Three live copper bars, each 190 mm wide, cross a switchgear cabinet side by side and need an insulating support between two earthed posts. There are three levels, all with the same part: 450 a year.

Datum: cabinet's middle, bars' underside, posts' front face (mm).

- Bars: centres 0 and ±320; M10 bolts from below, 54 forward.
- Posts: M10 at ±539, 45 down; outer faces at ±562.
- Bars and posts may each lie 4 off, any way.
- A 25 × 25 wiring duct fits underneath, against the support: M4 at ±300, 22 down. Fuse leads drop into it 120 right of each bar's centre, 22 forward. A bundle of leads passes at 504 right, 54 forward.
- One level carries 5 kg transformers behind: M8, ±128 from each bar's centre, 65 down.

In a short circuit allow 5.5 kN, up or down, at one bar; this is an estimate, still to be tested.

Live bars and earthed posts share this support, so it must insulate and still be strong in bending, both along the span and across it. An angle pressed from glass-fabric epoxy (G10) insulates, has fibres both ways, and needs only sawing, drilling and tapping.

I take 76 × 76 × 9.5 mm, 1124 mm long, to reach the posts' outer faces. The bars lie on the level leg. The upright leg bolts to the posts and carries the transformers, and the duct sits in the corner between them.

The worst load is at the middle bar: 5500 × 1078 / 4 = 1.48 × 10⁶ N·mm. The section there, less its bolt hole, has about 13,000 mm³, so the stress is 114 MPa. G10 bears over 300 MPa lengthwise.

An upward load also bends the level leg crosswise. The bolt pulls 54 − 9.5 = 44.5 mm out from the upright leg: 5500 × 44.5 = 245,000 N·mm, spread over some 120 mm of the leg, which has 120 × 9.5² / 6 = 1805 mm³ there. That makes about 136 MPa, and G10 bears around 300 MPa crosswise. A pultruded angle would be cheaper, but its fibres run along the span: crosswise it bears only around 70 MPa, about half of what this load asks. The load test must include this upward pull, since a pressed angle's layers can also part at the corner.

Holes for the bar and post bolts are 18 mm, which gives M10 its 4 mm of float each way; wide washers cover them. The bundle's hole is also 18 mm, and the fuse leads' are 11 mm.

The model, in OpenSCAD:

```openscad
// Bus brace, an angle pressed from glass-fabric epoxy (G10).

$fn = 96;

RAIL_X = 562;
RAIL_TOP = 38;
INNER_BOLT_X = 539;
BRACE_Y = 1060;
TROUGH_W = 40;
POLE_PITCH = 320;
POLES = [-POLE_PITCH, 0, POLE_PITCH];
BUS_T = 16;
BRACE_X = RAIL_X;
BRACE_LEG = 76;
BRACE_T = 9.5;
BRACE_BOLT_Y = 1006;
BRACE_BOLT_DROP = 45;
BRACE_HOLE = 18;
TAP_LEAD_X = 120;
DUCT_A = 25;
DUCT_SCREW_X = 300;
DUCT_Y = BRACE_Y - BRACE_T - DUCT_A / 2;
DUCT_DROP = BRACE_T + DUCT_A / 2;
CT_HOLE = [128, 73];
TROUGH_X = RAIL_X - RAIL_TOP - TROUGH_W / 2;
eps = 0.01;

// Holes through the horizontal leg, at (x, y).
module holes_z(d, centres) {
    for (c = centres)
        translate([c[0], c[1], -BRACE_T - eps])
            cylinder(d = d, h = BRACE_T + 2 * eps);
}

// Holes through the vertical leg, at (x, z).
module holes_y(d, centres) {
    for (c = centres)
        translate([c[0], eps, c[1]])
            rotate([90, 0, 0])
                cylinder(d = d, h = BRACE_T + 2 * eps);
}

difference() {
    rotate([90, 0, 90])
        linear_extrude(height = 2 * BRACE_X, center = true)
            polygon([
                [0, 0], [-BRACE_LEG, 0], [-BRACE_LEG, -BRACE_T],
                [-BRACE_T, -BRACE_T], [-BRACE_T, -BRACE_LEG], [0, -BRACE_LEG]
            ]);

    // the last lets the bundle of leads through
    holes_z(BRACE_HOLE, [for (x = concat(POLES, [TROUGH_X])) [x, BRACE_BOLT_Y - BRACE_Y]]);
    holes_z(11, [for (pole = POLES) [pole + TAP_LEAD_X, DUCT_Y - BRACE_Y]]);
    holes_y(BRACE_HOLE, [for (side = [-1, 1]) [side * INNER_BOLT_X, -BRACE_BOLT_DROP]]);
    holes_y(9, [for (pole = POLES, side = [-1, 1]) [pole + side * CT_HOLE[0], BUS_T / 2 - CT_HOLE[1]]]);
    holes_y(4, [for (side = [-1, 1]) [side * DUCT_SCREW_X, -DUCT_DROP]]);
}
```
